Turning a lever through 90° latches the door of a gas-filled chamber. Design the cam behind that lever, which slides under a fixed keeper and draws the door shut.

- Datum: the lever's axis and the door's outer face, on which the cam slides. The door ends 39.5 mm right of the axis.
- Pivot: shoulder screw, 10 mm.
- Lever: stainless steel, with a round hub of 30 mm that turns with the cam.
- Shut, the cam points right. The keeper's slot runs from 46 to 63 mm right of the axis. Its roof is 8 mm above the door's face, rising to 11 mm at the upper mouth; its floor, the stop, is 10 mm below the axis.
- Open, the cam points up and stops against an 8 mm pin, 14 mm left of the axis and 45 mm above it.
- Load: 1.3 kN from the keeper, half of the gas's and gasket's push on the door. The hand adds up to 12 N m.
- 40 a year.

The cam is a flat finger on a disc, so it can be laser-cut from 8 mm plate and tumbled to take off the sharp edges. The keeper has the ramp, and the cam needs none: its 8 mm enters under 11 mm and ends under 8, which draws the door in by 3 mm.

The finger is 20 mm wide, so one edge meets the keeper's floor when shut and the other meets the pin when open. It reaches 60 mm from the axis. That gives 14 mm of hold under the keeper and 3 mm of air at the slot's end.

The door supports it up to 39.5 mm. If the keeper bears only on the tip, 1,300 N x 20.5 mm / (20 x 8² / 6) = 125 MPa, which 304 stainless bears.

The disc is 36 mm across, 3 mm wider all round than the lever's hub, and that ledge takes the weld. 304 is chosen because it welds to the stainless lever. The 10.2 mm hole turns freely on the shoulder screw.

CAD program (OpenSCAD, mm):

```openscad
// Lever cam.

$fn = 96;

CAM_T = 8;
CAM_W = 20;
CAM_L = 60;

boss_d = 36;
bore_d = 10.2;
corner_r = 3;

// Rectangle with round corners, centred on the origin.
module rounded_rectangle(size, r) {
    offset(r = r)
        offset(delta = -r)
            square(size, center = true);
}

linear_extrude(height = CAM_T)
    difference() {
        union() {
            circle(d = boss_d);
            translate([CAM_L / 2, 0])
                rounded_rectangle([CAM_L, CAM_W], corner_r);
        }
        circle(d = bore_d);
    }
```
